On the side of each nose of an unmanned aircraft a crew member plugs in a red safety plug before flight and pulls it afterwards. This piece holds the plug's socket behind the thin shell, and a fuse beside it.

Datum: the nose's axis; x along it, y out to the side, z up.

- The shell is 0.8 mm thick and nearly round, 60 mm in outside radius. Its opening is 20.6 x 10.6 mm at x 0, z 0.
- The socket is 18.4 x 10 mm and 18 mm deep, its front face at y 60.5. It is glued in.
- The fuse holder, 24 x 14 x 9 mm, is glued by its top at z -9, centred at y 45.
- Assume a hand pulls and pushes with 50 N, several times a day.
- 160 a year.

The pull must not reach the edge of the shell's opening, so the holder spreads it over a flange glued inside. The flange is 32 x 22 mm less the socket's hole, about 510 mm2, and 50 N makes only 0.1 MPa in the glue.

The flange has to match the nose's curve, and I sinter the piece in nylon, which gives that face directly. It is about 2 to 3 mm thick. Behind it a narrower body, 14 mm high, guides the socket to 12 mm behind its front face. The hole is 18.75 x 10.35 mm, which leaves room for glue.

A ledge 2.5 mm thick and 24 mm long runs inward below the body. The fuse holder is glued under it, close to the socket, so the lead between them stays short.

The part in build123d (millimetres):

```python
"""Socket holder."""

import math
from functools import cache
from build123d import *

GLUE = 0.1
PRINT_PLAY = 0.35
HULL = 0.8
NOSE_SEAM = 25
NOSE_ROWS = ((NOSE_SEAM + 0.4, 60, -113, 7), (100, 60, -113, 7), (180, 59, -111, 7), (250, 54, -104, 4), (310, 47, -95, -1),
             (360, 39.5, -86.5, -7.5), (402.8, 30.5, -77.5, -16.5))
POWER_PINS = (16, 7.6)
FUSE = (24, 14, 9)
SAFETY_AT = (130, 60.5, -53)
FUSE_AT = (130, 45, -62)
SIDES = (1, -1)  # above, below
CUT = Mode.SUBTRACT


def block(xs, ys, zs):
    """A box between two values on each axis."""
    (x0, x1), (y0, y1), (z0, z1) = sorted(xs), sorted(ys), sorted(zs)
    return Solid.make_box(x1 - x0, y1 - y0, z1 - z0, Plane((x0, y0, z0)))


def around(half, middle=0):
    return (middle - half, middle + half)


def girth(rows, x, wall=0):
    """Half width, bottom and top of a smooth body at x, or of the room inside its wall."""
    rates = [[(q - p) / (b[0] - a[0]) for p, q in zip(a[1:], b[1:])] for a, b in zip(rows, rows[1:])]
    slopes = [rates[0], *([2 * p * q / (p + q) if p * q > 0 else 0 for p, q in zip(a, b)] for a, b in zip(rates, rates[1:])), rates[-1]]
    k = min(max(sum(row[0] <= x for row in rows) - 1, 0), len(rows) - 2)
    h = rows[k + 1][0] - rows[k][0]
    t, sizes = (x - rows[k][0]) / h, []
    for a, b, p, q, way in zip(rows[k][1:], rows[k + 1][1:], slopes[k], slopes[k + 1], (-1, 1, -1)):
        size = (1 + 2 * t) * (1 - t) ** 2 * a + t * (1 - t) ** 2 * h * p + t * t * (3 - 2 * t) * b + t * t * (t - 1) * h * q
        slope = 6 * t * (t - 1) * (a - b) / h + (1 - t) * (1 - 3 * t) * p + t * (3 * t - 2) * q
        sizes.append(size + way * wall * math.hypot(1, slope))
    return sizes


@cache
def body(rows, wall=0, past=1):
    """A smooth body along x through elliptic rows, which runs so many sections past its ends; with wall, the room inside it."""
    start, length = rows[0][0], rows[-1][0] - rows[0][0]
    count, wires = round(length / 12), []
    for x in (start + length * i / count for i in range(-past, count + 1 + past)):
        half, low, high = girth(rows, x, wall)
        turns = [k * math.pi / 12 for k in range(-6, 18)]
        points = [(x, half * math.sin(a), (low + high) / 2 - (high - low) / 2 * math.cos(a)) for a in turns]
        wires.append(Wire([Edge.make_spline(points, periodic=True, parameters=list(range(25)))]))
    return Solid.make_loft(wires)


def lining(rows, xs, zs=(-130, 30), ys=(-70, 70), inset=0):
    """A slice of the room inside a hull, one bond line from it."""
    return body(rows, HULL + GLUE + inset) & block(xs, ys, zs)


def flat_plug_room(pins, wall, y0, y1):
    """A box round the contact block of a flat connector, which mates along y."""
    return block(around(pins[0] / 2 + wall), (y0, y1), around(pins[1] / 2 + wall))


@cache
def make_socket_holder():
    """Takes the safety socket, and the avionics' fuse under its ledge. The brief's x 0, z 0 is x 130, z -53 here; y is the same."""
    x, y, z = SAFETY_AT
    with BuildPart() as piece:
        add(lining(NOSE_ROWS, around(16, x), around(11, z), (y - 12, 70)))
        add([block(around(17, x), (y - 13, y - 4.5), (z + j * 7, z + j * 12)) for j in SIDES], mode=CUT)
        add(block(around(FUSE[0] / 2, x), (FUSE_AT[1] - FUSE[1] / 2, y - 4), (FUSE_AT[2], z - 6.5)))
        add(Pos(SAFETY_AT) * flat_plug_room(POWER_PINS, 1.2 + PRINT_PLAY / 2, -20, 5), mode=CUT)
    return piece.part


result = make_socket_holder()
```
